- Job: the only seal in a quick hose coupling. A pipe adapter's flat nose presses it against a flat seat.
- Media and duty: oils and non-drinking water at 10 bar, -20 to +80 °C, opened and closed many times a day.
- Seat (datum): flat from 46.4 to 67 mm diameter; inside that, a chamfer leads into the flow bore.
- Recess: 67 mm diameter, reaching 6.4 mm from the seat. Beyond it the socket narrows to 63.5 mm.
- Adapter nose: 63.0 mm outside diameter. Locked, it rests 5.45 mm from the seat, give or take 0.4 mm.
- The part must stay put when the adapter is withdrawn, yet be changed by hand without tools.
- It must not bulge into the flow bore.
- Quantity: 20,000 a year, plus spares.

Oil and this temperature range point to nitrile rubber. At 60 Shore A it folds by hand and still springs back against the nose. A plain rectangular ring seals on both flat faces and can go in either way up. Compression moulding suits it, with the flash at the edges, off those faces.

The outside is 66.7 mm: 0.3 mm under the recess, with 1.6 mm of rim caught behind the 63.5 mm socket. The thickness of 6.35 mm just fits the 6.4 mm recess and gives 0.9 mm of squeeze, or 14%.

The bore is 50.8 mm, which leaves room to bulge. At that squeeze the nose displaces at most π/4 × (63² - 50.8²) × 0.9 = 980 mm³. Spread over the inner wall of 1,013 mm², that is about 1 mm on average, and the seat's inner edge is 2.2 mm away.

CAD program (CadQuery, mm):

```python
"""Gasket."""

import cadquery as cq

GASKET_D, GASKET_BORE, GASKET_T = 66.7, 50.8, 6.35

result = (
    cq.Workplane("XY")
    .circle(GASKET_D / 2)
    .circle(GASKET_BORE / 2)
    .extrude(GASKET_T)
)
```
